This part turns the right thigh of a walking exoskeleton about the hip. Two links drive it, and the leg hangs from it on a hinge that opens outward.

From the hip axis, leg upright:
- Pivot: two needle bearings 20 x 26 x 12, between thrust washers 1 mm thick in a fork 32 mm wide. A sensor ring of 32.1 bore fits on the inboard side.
- Link pin: in a needle bearing 10 x 14 x 12, 45 mm from the axis, 6 degrees below level rearward. The links' inner faces are 19.4 apart. Load 5.5 kN.
- Hinge pin: 8 mm, running fore and aft from 27 ahead to 9 behind, 7.5 outboard of the fork's middle and 56 below. The leg's two lugs lie 19.9 to 13.1 ahead and 4.9 ahead to 1.9 behind.
- A hook from the front, on the inboard side, must catch about 55 below. It is 8 mm thick, starts 10.5 inboard of the fork's middle and reaches back to 22.8 ahead.
- Torque 120 N m. At full extension the arm's upper flank lands on the frame, 38 to 44.5 mm out.
- 100 a year.

One block of 7075-T6, milled, joins three jobs: hub, arm and hinge.

The hub is 29.9 mm wide, which with two washers leaves 0.1 mm of end play in the fork. One straight bore takes both needle bearings, so they can't be out of line. Inboard the hub steps down to 32 mm for the sensor ring.

The arm is 19 mm wide to pass between the links. It tapers from 20 mm radius at the hub to 10.5 at the eye, where 5.5 kN pull the 3.5 mm walls at about 42 MPa. Its straight flank is also the stop: 120 N m at 41 mm are 2.9 kN, or about 26 MPa where the flat flank meets the land.

Below, the body widens to 31 mm and ends in three lugs, with gaps of 7 mm for the leg's two. Their outboard corner is rounded about the pin, so that the leg can swing up past them. A pocket in the front inboard corner has a slanting ledge for the hook.

The part in build123d (millimetres):

```python
"""Hip crank right."""

import math
from collections import namedtuple
from functools import cache
from build123d import *

ADD, CUT, KEEP = Mode.ADD, Mode.SUBTRACT, Mode.INTERSECT
REAR = (1, 0, 0)
FORE = (-1, 0, 0)
IN = (0, 1, 0)
BOTH = (-1, 1)


def turn(angle, a, b, *radius):
    """A corner turned anticlockwise about the origin."""
    c, s = math.cos(math.radians(angle)), math.sin(math.radians(angle))
    return (a * c - b * s, a * s + b * c, *radius)


LEAD_IN, PRESS = 0.4, 0.03
CORNER, DEEP_CORNER = 3.2, 5.2  # inside corners of milled outlines; the second where they are over 30 deep
KNEE_BEND = 3
HIP_RANGE = (-20, 135)
KNEE_RANGE = (-KNEE_BEND, 130 - KNEE_BEND)
HIP_LEAN, KNEE_LEAN = 21, -6
ROOM_HALF = 16
NOSE, CRANK, CRANK_HALF, CRANK_EYE = 20, 45, 9.5, 10.5
JOINT_BEARING = (20, 26, 12)
NEEDLE_BEARING = (10, 14, 12)
HUB_NOSE = 32
WASHER_T = 1
END_PLAY = 0.1
HUB_HALF = ROOM_HALF - WASHER_T - END_PLAY / 2
ARM_SLOPE = math.degrees(math.acos((NOSE - CRANK_EYE) / CRANK))
BRAKE_LONG = 32


def hip(*corner):
    """A corner given upright, in the hip drive's leaning frame."""
    return turn(HIP_LEAN, *corner)


def knee(*corner):
    return turn(KNEE_LEAN, *corner)


Drive = namedtuple("Drive", "name way offset top link bow crank travel thread rail rail_screws brake outline room link_way face window inlay lid_screws dowels panel_screws cowl_screws plug")
DRIVES = {
    "Hip": Drive(
        "Hip", way=1, offset=63, top=156, link=100, bow=6, crank=15, travel=HIP_RANGE, thread=144, rail=(-9, 148.5), rail_screws=(-2, 23, 98), brake=0,
        outline=[(-12, -16), (18, -40, 5), (58, -31, 30), (82, -34, 14), (101, -12, 14), (101, hip(123, 38)[1], CORNER), hip(146, 38), (hip(146, 111)[0], 156), (37, 156), (37, 67, 20), (27, 47, 10), (-12, 16)],
        room=lambda stop, anvil, high: [(42, 138, 5.5), (50.3, 138, 2), (50.3, high, 5.5), (91, high), *anvil, (anvil[-1][0], -17, DEEP_CORNER), (46, -45), (-40, -60), (-40, 30), (2, 32), (5, 25), (11, 27.5), *stop, (42, 60, 20)], link_way=-8,
        face=[(4, 50), (20, 8, 12), (66, -40), (140, -50), (140, 170), (4, 170)],
        window=[(50, 50, 6), (85, 50, 6), (85, 132, 6), (50, 132, 6)],
        inlay=[(45, 44, 8), (90, 44, 8), (90, 137, 8), (45, 137, 8)],
        lid_screws=[(96, 6), (96, 36), (112, 90), (97, 128), (63, -25)], dowels=[(96, 16), (98, 86), (29, 40.5)],
        panel_screws=[(30, 39.5), (110, 89), (78, -27), (96, 26)], cowl_screws=[(40.5, 143), (96, 140)], plug=(72, 77)),
    "Knee": Drive(
        "Knee", way=-1, offset=68, top=220, link=158, bow=-4, crank=45 - KNEE_BEND, travel=KNEE_RANGE, thread=120, rail=(77.5, 211.5), rail_screws=(92.5, 142.5, 192.5), brake=BRAKE_LONG,
        outline=[(-12, -16), (-101, 52, 12), (-101, 220), (-38, 220), (-38, 204, 5), knee(-15, 200, 2), knee(-15, 47, CORNER), knee(15, 13)],
        room=lambda stop, anvil, high: [(-96, high), (-45, high, 5.5), (-45, 196, 6), knee(-26, 193, 5.5), knee(-26, 50, 6), *stop[:0:-1], knee(-13, 33.2), knee(-13, 42, DEEP_CORNER), knee(40, 42), (60, -60), (-40, -40), (-73, 20), (-64, 42, 2), (-78, 54, 6), (anvil[-1][0], 80, 8), *anvil[::-1]], link_way=62,
        face=[knee(-47, 40, 6), knee(-47, 166, 6), knee(-54, 174, 6), knee(-54, 240), (-120, 240), (-120, 20), knee(-80, 38, 6)],
        window=[(-88, 86, 6), (-48, 86, 6), (-48, 172, 6), (-88, 172, 6)],
        inlay=[(-93, 81, 8), (-36, 81, 8), (-25, 192, 8), (-93, 192, 8)],
        lid_screws=[knee(-20.5, 56), knee(-20.5, 140), knee(-20.5, 192), (-91, 54), (-70, 37)], dowels=[knee(-20.5, 100), (-81, 45)],
        panel_screws=[(-95, 58), knee(-53, 120), knee(-54, 50)], cowl_screws=[(-97.5, 214), (-98.5, 182)], plug=(-62, 124)),
}
HINGE_Y, HINGE_Z, HINGE_R, HINGE_PIN, KNUCKLE_HALF, HINGE_PLAY = -7.5, -56, 8, 8, 15.5, 0.2
HINGE_X, HINGE_GAPS = (-27, 9), [(-20, -13), (-5, 2)]
LATCH_Y = 14.5
LATCH_T = 8
LATCH_FLOOR = LATCH_Y - LATCH_T / 2 - 0.2
CATCH = [(-30, -56.1), (-21.5, -54.3, 1.6), (-21.5, -48.2, 1.6), (-30, -48.2)]


def shape(corners):
    """A sketch through the corners, rounded where they name a radius."""
    runs = []
    for before, here, after in zip(corners[-1:] + corners[:-1], corners, corners[1:] + corners[:1]):
        p = Vector(*here[:2])
        if len(here) == 2:
            runs.append([p])
            continue
        a, b = (Vector(*before[:2]) - p).normalized(), (Vector(*after[:2]) - p).normalized()
        half = math.acos(a.dot(b)) / 2
        reach = here[2] / math.tan(half)
        runs.append([p + a * reach, p + (a + b).normalized() * here[2] * (1 / math.sin(half) - 1), p + b * reach])
    with BuildSketch() as sketch:
        with BuildLine():
            for run, following in zip(runs, runs[1:] + runs[:1]):
                if len(run) == 3:
                    ThreePointArc(*run)
                if (following[0] - run[-1]).length > 1e-6:
                    Line(run[-1], following[0])
        make_face()
    return sketch.sketch


def box(a0, a1, b0, b1, *radius):
    return shape([(a0, b0, *radius), (a1, b0, *radius), (a1, b1, *radius), (a0, b1, *radius)])


def discs(d, *centres):
    with BuildSketch() as sketch:
        with Locations(*(centres or [(0, 0)])):
            Circle(d / 2)
    return sketch.sketch


def side(sketch, y0, y1, mode=ADD):
    """Extrudes a sketch of (x, z) from y0 to y1."""
    extrude(Plane.XZ.offset(-y0) * sketch, y1 - y0, dir=IN, mode=mode)


def back(sketch, x0, x1, mode=ADD):
    """Extrudes a sketch of (y, z) from x0 to x1."""
    extrude(Plane.YZ.offset(x0) * sketch, x1 - x0, dir=REAR, mode=mode)


def on_y(y, points):
    return [(x, y, z) for x, z in points]


def drilled(mouths, way, d, depth, sink=0.0):
    """Holes from the mouths along way; sink is the diameter of a 90 degree countersink."""
    with Locations(*[Plane(p, z_dir=way) for p in mouths]):
        Cylinder(d / 2, depth, align=(Align.CENTER, Align.CENTER, Align.MIN), mode=CUT)
        if sink:
            Cone(sink / 2, d / 2, (sink - d) / 2, align=(Align.CENTER, Align.CENTER, Align.MIN), mode=CUT)


def ahead(mouths, way):
    return [Vector(p) - Vector(way) * LEAD_IN for p in mouths]


def seats(mouths, way, d, depth):
    """Press-fit bores with a lead-in, drawn 0.03 under the bearing or pin that goes in."""
    drilled(ahead(mouths, way), way, d, depth + LEAD_IN, d + 4 * LEAD_IN)


def mirrored(part):
    """The right-hand piece to a left-hand one."""
    with BuildPart() as other:
        add(part)
        mirror(about=Plane.XZ, mode=Mode.REPLACE)
    return other.part


def crank_pin(drive):
    x, z = turn(drive.crank, CRANK, 0)
    return drive.way * x, z


def crank_arm(pin):
    """Hub and arm, tapering to the eye. At full extension its flank lands on the frame."""
    angle = math.degrees(math.atan2(pin[1], pin[0]))
    hub = [turn(angle + s * ARM_SLOPE, NOSE, 0) for s in BOTH]
    eye = [(pin[0] + x * CRANK_EYE / NOSE, pin[1] + z * CRANK_EYE / NOSE) for x, z in hub]
    for sketch in (discs(2 * NOSE), shape(hub + eye[::-1]), discs(2 * CRANK_EYE, pin)):
        side(sketch, -CRANK_HALF, CRANK_HALF)
    side(discs(2 * NOSE - 2), -HUB_HALF, 0)
    side(discs(HUB_NOSE), 0, HUB_HALF)


def crank_bores(pin):
    """One bore takes both joint bearings, one from each side."""
    for s in BOTH:
        seats([(0, s * HUB_HALF, 0)], (0, -s, 0), JOINT_BEARING[1] - PRESS, 2 * HUB_HALF)
    seats(on_y(-CRANK_HALF, [pin]), IN, NEEDLE_BEARING[1] - PRESS, 2 * CRANK_HALF)


def hinge_section(way):
    """Across the swing-out hinge: the outboard corner of the lugs is round about the pin."""
    end, far = HINGE_Z + way * HINGE_R, HINGE_Z - way * 100
    return shape([(-KNUCKLE_HALF, far), (-KNUCKLE_HALF, end, HINGE_R), (KNUCKLE_HALF, end), (KNUCKLE_HALF, far)])


@cache
def make_hip_crank_left():
    pin, (front, rear), low = turn(-HIP_LEAN, *crank_pin(DRIVES["Hip"])), HINGE_X, HINGE_Z - HINGE_R
    with BuildPart() as crank:
        crank_arm(pin)
        side(shape([(-19, 4), (front, -38), (front, low), (rear, low), (rear, -26, 12), (40, -12), (30, 0)]), -CRANK_HALF, CRANK_HALF)
        side(box(front, rear, low, -38), -KNUCKLE_HALF, KNUCKLE_HALF)
        back(hinge_section(-1), -60, 60, KEEP)
        for x0, x1 in HINGE_GAPS:
            side(box(x0, x1, low, HINGE_Z + HINGE_R + HINGE_PLAY), -KNUCKLE_HALF, KNUCKLE_HALF, CUT)
        side(shape(CATCH), LATCH_FLOOR, KNUCKLE_HALF, CUT)
        crank_bores(pin)
        seats([(rear, HINGE_Y, HINGE_Z)], FORE, HINGE_PIN - PRESS, rear - front)
    return crank.part


@cache
def make_hip_crank_right():
    return mirrored(make_hip_crank_left())


result = make_hip_crank_right()
```
